The canopy is the upper shell of a toy quadcopter styled as a spacecraft. It covers the electronics and carries the styling parts. Craft centre is the datum, z up from the ground, nose at -y.

Below: frame edge at z = 29. Frame cups at z = 25, (±20.1, -13.5) and (±12.7, 22.5), take 3.2 mm posts, with 1.4 mm screws from beneath.

Inside: a camera and two plugs, |x| up to 8, y = -21 to -9.6, up to z = 32.6; a card recorder, x = ±15.8, y = 3.2 to 19.1, up to z = 34, its 11 mm card leaving at the right at y = 9.3, z = 31.3; leads to z = 37 near the centreline; at the tail a 9 mm switch (x = 5.7) and a 7.6 mm battery socket (x = -6.5), up to z = 30.8.

On it: two cheeks standing at z = 30, y = -50 to 1.2, |x| = 11.4 to 24.6, with 3.2 mm bosses at (±17.6, -33) and (±17.8, -4.5); two trims at x = ±13.3, each with 1.8 mm pegs at y = 10 and 13.6; a 7.6 mm round nose at z = 29, passing the front at y = -23.

These weigh about 11 g together with the canopy. Landings reach 50 g. Rise no higher than z = 50, the height of the whole craft, and stay under z = 42 within 43 mm of the rotors at (±49, ±48).

At 50 g the assembly pulls with only 5.4 N on four screws, so a thin shell is enough. I use black ABS, injection moulded and coloured through, with walls about 1 mm thick.

A flat plate at z = 29 to 30 spreads out under both cheeks. From it rises a faceted body that ends in a tail fin at z = 50. Blocks on either side, up to z = 37, make room for the recorder, and a tower on each carries a trim at z = 41.5, with two 1.9 mm peg holes.

Four posts reach down to the frame. All screws enter from below, so none show from above. Low cups with 0.1 mm play place the cheek bosses.

The edge is notched for the card, the switch and the battery socket. Half a collar closes over the round nose. Panel lines are engraved 0.3 mm deep. The fin's raised side panels and the windows under the cheeks come from the same mould.

The model, in build123d:

```python
"""Canopy."""

import functools
import math
from build123d import *

ROTOR_X, ROTOR_Y, ARM_ANGLE = 49, 48, 50
TOP = 50  # top of the tail fin
DECK = 25
SILL = 29
WALL, DRAFT, BOSS_DRAFT = 1, 1, 0.6
ROTORS = {"front right": (-1, -1, -1, 66), "rear right": (-1, 1, 1, -10), "rear left": (1, 1, -1, 22), "front left": (1, -1, 1, -41)}
PILOT_D = 1.1
CLEAR_D = 1.6
BOSS_D = 3.2
CUP_D, CUP_H, CUP_PLAY = 5.2, 0.9, 0.1  # the cup in which a boss of the other shell stands
GROOVE_W = 0.6
GROOVE_DEPTH = 0.3
HULL_W, HULL_FRONT, NOSE_Y, TAIL_Y = 16, -19.6, -23.2, 31
HULL_PLAN = [(6.6, NOSE_Y), (8.2, HULL_FRONT), (13.6, HULL_FRONT), (HULL_W, -16.6)]
CANOPY_SCREW_U = -45
CANOPY_TAIL_SCREW = (12.7, 22.5)
BOARD_Z, BOARD_T = 26, 0.8
SWITCH_AT = (5.7, 28.4)
BATTERY_SOCKET = (7.6, 4, 7)
BATTERY_X = -6.5
SWITCH_SIZE = (9, 3.6, 3.5)
RECORDER_X = 15.8
RECORDER_Z = 32
CARD_Y = 9.3
CARD_SLOT = (11.2, 0.9)
PLATE_TOP = SILL + WALL
PLATE_PLAN = [*HULL_PLAN[:3], (20, -18), (20, 0), (17.2, 0), (17.2, 20), (15.8, 23), (15.8, TAIL_Y - 0.2)]
PLATE_WINDOW, PLATE_WINDOW_AT = (7, 12), (18.6, -23.4)  # under each cheek
LEDGE_X, LEDGE_Y, LEDGE_Z = (10.6, 11.7), (-43.5, -24), 31.4  # along the inside of each cheek
FUSELAGE = [(-23, 6.6, 6, 32.4, 3, 34.6), (-17.5, 9.8, 8.6, 34.6, 4.4, 38.6), (-6, 10.2, 8.8, 36, 6.6, 43.6),
            (4, 10, 7.7, 36.5, 5.8, 46.6), (19, 9, 6.2, 37, 3.3, TOP), (22.6, 8, 5.4, 37, 2.9, 49.4)]
SPINE_PANEL, COCKPIT_PANEL = [(4.4, 0.5), (1.7, 17.5)], [(2.8, -16.5), (4.8, -7)]
SPINE_VENTS = (-5, -3.4, -1.8)
FIN_PANEL, FIN_PANEL_LIFT = [(2, 36.5), (20, 36.5), (19.8, 47.4), (2.2, 43.4)], 1.8  # y, z
ENGINE_W, ENGINE_Y, ENGINE_Z, TOWER_Y, TOWER_Z, TAIL_DECK = 17.3, (1.6, 20.2), 37, 7.2, 41.5, (12, 32)
TRIM_X = 13.3
TRIM_W = 8
TRIM_PEGS = (10, 13.6)
TRIM_PEG_D = 1.8
CHEEK = [(-50, 12.8, 15, 31.2), (-45.5, 12.2, 19.4, 33.4), (-38.5, 12, 22.8, 36.2), (-30, 12, 24.9, 39.2),
         (-21.5, 11.8, 25.5, 41.4), (-13.5, 11.5, 25.4, 42.3), (-6, 11.4, 24.4, 42.2), (1.2, 11.4, 22.2, 41.2)]
CHEEK_FLAT_X = 24.6
CHEEK_SCREWS = [(17.6, -33), (17.8, -4.5)]
NOSE_D = 7.6
YOKE_R, YOKE_Y = 5.2, -24.4  # the collar round the nose


def lean(height, angle=DRAFT):
    return abs(height) * math.tan(math.radians(angle))


def both_sides(half):
    return [*half, *((-x, y) for x, y in reversed(half))]


def oblong(x0, x1, y0, y1):
    return [(x0, y0), (x1, y0), (x1, y1), (x0, y1)]


def inset(points, by):
    """An anticlockwise polygon with each side moved inward."""
    moved = []
    for before, here, after in zip([points[-1], *points], points, [*points[1:], points[0]]):
        a, b = ((Vector(q) - Vector(p)).normalized().rotate(Axis.Z, 90) for p, q in ((before, here), (here, after)))
        corner = Vector(here) + (a + b) * (by / (1 + a.dot(b)))
        moved.append((corner.X, corner.Y))
    return moved


def polygon(points, plane=Plane.XY):
    return Face(Wire.make_polygon([plane.from_local_coords(tuple(p)) for p in points]))


def level(z):
    return Plane.XY.offset(z)


def upright(points, y, foot=0, tilt=0):
    """Points (x, z) across the craft at y; tilt leans them toward +Y from the height foot up."""
    return [Vector(x, y + (z - foot) * math.tan(math.radians(tilt)), z) for x, z in points]


def lofted(sections, ruled=True):
    with BuildPart() as body:
        loft(sections, ruled=ruled)
    return body.part


def block(plan, z0, z1, draft=DRAFT):
    """The plan at z0, drawn to z1 with draft."""
    return lofted([polygon(plan, level(z0)), polygon(inset(plan, lean(z1 - z0, draft)), level(z1))])


def post(d, root, tip, at=(0, 0), draft=BOSS_DRAFT):
    """A round boss or core pin, d across at its tip."""
    with BuildPart() as body:
        revolve(polygon([(0, root), (d / 2 + lean(tip - root, draft), root), (d / 2, tip), (0, tip)], Plane.XZ), Axis.Z)
    return body.part.moved(Location((*at, 0)))


def pin(d, z0, z1, at=(0, 0)):
    return post(d, z0, z1, at, draft=0)


def seat(d, mouth, floor, at=(0, 0), lead=0.2, draft=0):
    """A hole with a lead-in at its mouth, d across halfway down."""
    way, taper = math.copysign(lead, floor - mouth), lean(floor - mouth, draft) / 2
    with BuildPart() as body:
        revolve(polygon([(0, mouth), (d / 2 + taper + lead, mouth), (d / 2 + taper, mouth + way), (d / 2 - taper, floor), (0, floor)], Plane.XZ), Axis.Z)
    return body.part.moved(Location((*at, 0)))


def pilot(mouth, floor, at):
    """The cored hole in which a tapping screw cuts its thread."""
    return seat(PILOT_D, mouth, floor, at, draft=BOSS_DRAFT)


def cup(z, at, play=CUP_PLAY):
    """A low ring that locates a boss of the other shell."""
    with BuildPart() as ring:
        add(post(CUP_D, z, z + CUP_H, at))
        add(seat(BOSS_D + play, z + CUP_H, z, at, draft=DRAFT), mode=Mode.SUBTRACT)
    return ring.part


def rod_along_y(d, x, z, y0, y1):
    return Solid.make_cylinder(d / 2, y1 - y0, Plane((x, y0, z), z_dir=(0, 1, 0)))


def stroke(start, end, width=GROOVE_W):
    """The plan of a straight groove."""
    a, b = Vector(start), Vector(end)
    side = (b - a).normalized().rotate(Axis.Z, 90) * (width / 2)
    return [(p.X, p.Y) for p in (a - side, b - side, b + side, a + side)]


def engraving(body, plans):
    """What lies within the plans, down to a groove's depth under the body's top."""
    with BuildPart() as cutter:
        extrude([polygon(plan, level(PLATE_TOP + 0.2)) for plan in plans], TOP, dir=(0, 0, 1))
        add(body.moved(Location((0, 0, -GROOVE_DEPTH))), mode=Mode.SUBTRACT)
    return cutter.part


def at_rotor(sx, sy, angle):
    """On a propeller shaft, with X pointing outward at the angle from the craft's X axis."""
    return Location((sx * ROTOR_X, sy * ROTOR_Y, 0), sy * (90 - sx * (90 - angle)))


PODS = [at_rotor(sx, sy, ARM_ANGLE) for sx, sy, _, _ in ROTORS.values()]
SIDES = (1, -1)


def in_pod(pod, u, v=0, z=0):
    return tuple(round(c, 3) for c in (pod * Location((u, v, z))).position)


CANOPY_SCREWS = [*(in_pod(pod, CANOPY_SCREW_U)[:2] for pod in PODS if pod.position.Y < 0), *both_sides([CANOPY_TAIL_SCREW])]


def tail_notches(z0, z1, draft):
    """The ways through the tail for the switch and for the battery socket"""
    return [block(oblong(x - width / 2 - 0.3, x + width / 2 + 0.3, TAIL_Y - 2, TAIL_Y + 1), z0, z1, draft)
            for x, width in ((SWITCH_AT[0], SWITCH_SIZE[0]), (BATTERY_X, BATTERY_SOCKET[0]))]


@functools.cache
def fuselage(wall=0):
    """The faceted body with its tail fin, or with a wall the room in it."""
    sections = []
    for row, end in zip(FUSELAGE, (1, *[0] * (len(FUSELAGE) - 2), -1)):
        y, sill, shoulder, shoulder_z, top, top_z = row
        half = [(sill - 1.05 * wall, SILL), (shoulder - 1.1 * wall, shoulder_z - 0.3 * wall), (top - 0.85 * wall, top_z - 1.35 * wall)]
        sections.append(polygon(upright(both_sides(half), y + end * wall, SILL, end * DRAFT)))
    return lofted(sections)


@functools.cache
def canopy_body(wall=0):
    half, (front, rear) = TRIM_W / 2 - 0.1, ENGINE_Y
    with BuildPart() as body:
        add(fuselage(wall))
        add(block(inset(oblong(-ENGINE_W - 0.3, ENGINE_W + 0.3, front, rear + 0.3), wall), SILL, ENGINE_Z - wall))
        with GridLocations(2 * TRIM_X, 0, 2, 1):
            add(block(inset(oblong(-half, half, TOWER_Y, rear), wall), ENGINE_Z - wall, TOWER_Z - wall))
        add(block(inset(oblong(-TAIL_DECK[0], TAIL_DECK[0], rear - 3, TAIL_Y - 0.3), wall), SILL, TAIL_DECK[1] - wall, 5))
    return body.part


def fin_panels():
    """A raised panel on each flank of the fin."""
    with BuildPart() as panels:
        extrude(polygon(FIN_PANEL, Plane.YZ), ENGINE_W, both=True)
        add(fuselage().moved(Location((0, 0, FIN_PANEL_LIFT))), mode=Mode.INTERSECT)
    return panels.part


def canopy_notches():
    """Half the nose housing's seat, and the openings for the microSD card, the switch and the battery socket"""
    card = CARD_SLOT[0] / 2 + 0.3
    return [rod_along_y(NOSE_D + 0.1, 0, SILL, YOKE_Y - 1, NOSE_Y + 2),
            block(oblong(-ENGINE_W - 0.6, -RECORDER_X, CARD_Y - card, CARD_Y + card), SILL, RECORDER_Z + 0.2),
            *tail_notches(SILL, BOARD_Z + BOARD_T + BATTERY_SOCKET[1] + 0.1, DRAFT)]


@functools.cache
def make_canopy():
    sole = cheek_body().faces().sort_by(Axis.Z)[0]
    panels = [both_sides(SPINE_PANEL), both_sides(COCKPIT_PANEL), *(stroke((-4, y), (4, y)) for y in SPINE_VENTS)]
    with BuildPart() as canopy:
        extrude([polygon(both_sides(PLATE_PLAN), level(PLATE_TOP)), sole, sole.mirror(Plane.YZ)], WALL, dir=(0, 0, -1))
        add(canopy_body())
        add(fin_panels())
        revolve(polygon(oblong(0, YOKE_R, YOKE_Y, NOSE_Y + WALL), level(SILL)), Axis((0, 0, SILL), (0, -1, 0)), 180)
        for side in SIDES:
            add(block(oblong(*sorted((side * LEDGE_X[0], side * (LEDGE_X[1] + 1))), LEDGE_Y[0], HULL_FRONT + 1), SILL, PLATE_TOP, 0))
            add(block(oblong(*sorted(side * x for x in LEDGE_X), *LEDGE_Y), PLATE_TOP, LEDGE_Z))
        add(engraving(fuselage(), panels) & block(oblong(-10, 10, NOSE_Y, TAIL_Y), ENGINE_Z, TOP + 1), mode=Mode.SUBTRACT)
        add(canopy_body(WALL), mode=Mode.SUBTRACT)
        add(canopy_notches(), mode=Mode.SUBTRACT)
        with BuildSketch(level(SILL)):
            with Locations(*both_sides([PLATE_WINDOW_AT])):
                RectangleRounded(*PLATE_WINDOW, 1)
        extrude(amount=WALL, mode=Mode.SUBTRACT)
        for at in CANOPY_SCREWS:
            add(post(BOSS_D, SILL, DECK, at))
            add(pilot(DECK, SILL, at), mode=Mode.SUBTRACT)
        for side in SIDES:
            for x, y in CHEEK_SCREWS:
                add(cup(PLATE_TOP, (side * x, y)))
                add(pin(CLEAR_D, SILL, PLATE_TOP, (side * x, y)), mode=Mode.SUBTRACT)
            for y in TRIM_PEGS:
                add(pin(TRIM_PEG_D + 0.1, TOWER_Z - WALL, TOWER_Z, (side * TRIM_X, y)), mode=Mode.SUBTRACT)
    return canopy.part


def cheek_side(x):
    """The cheek's flat flank, or a plane parallel to it; its coordinates are y and z."""
    return Plane((x + lean(PLATE_TOP), 0, 0), x_dir=(0, 1, 0), z_dir=(1, 0, lean(1)))


@functools.cache
def cheek_body(wall=0):
    """The left cheek, or with a wall the room in it."""
    rows = [(*CHEEK[1][:3], CHEEK[1][3] - 0.2 * wall), *CHEEK[2:]] if wall else CHEEK
    sections = []
    for row, end in zip(rows, (1, *[0] * (len(rows) - 2), -1)):
        y, inner, outer, top = row
        edge = min(0.24 * (outer - inner), 0.4 * (top - PLATE_TOP))
        knee, draft = top - edge - 0.45 * wall, lean(top - edge - PLATE_TOP, 2)
        points = [(outer - wall, PLATE_TOP), (outer - wall - draft, knee), (outer - edge - 0.45 * wall, top - wall),
                  (inner + edge + 0.45 * wall, top - wall), (inner + wall + draft, knee), (inner + wall, PLATE_TOP)]
        sections.append(polygon(upright(points, y - wall * (end < 0), PLATE_TOP, end * 2)))
    with BuildPart() as body:
        loft(sections)
        split(bisect_by=cheek_side(CHEEK_FLAT_X - wall), keep=Keep.BOTTOM)
    return body.part


result = make_canopy()
```
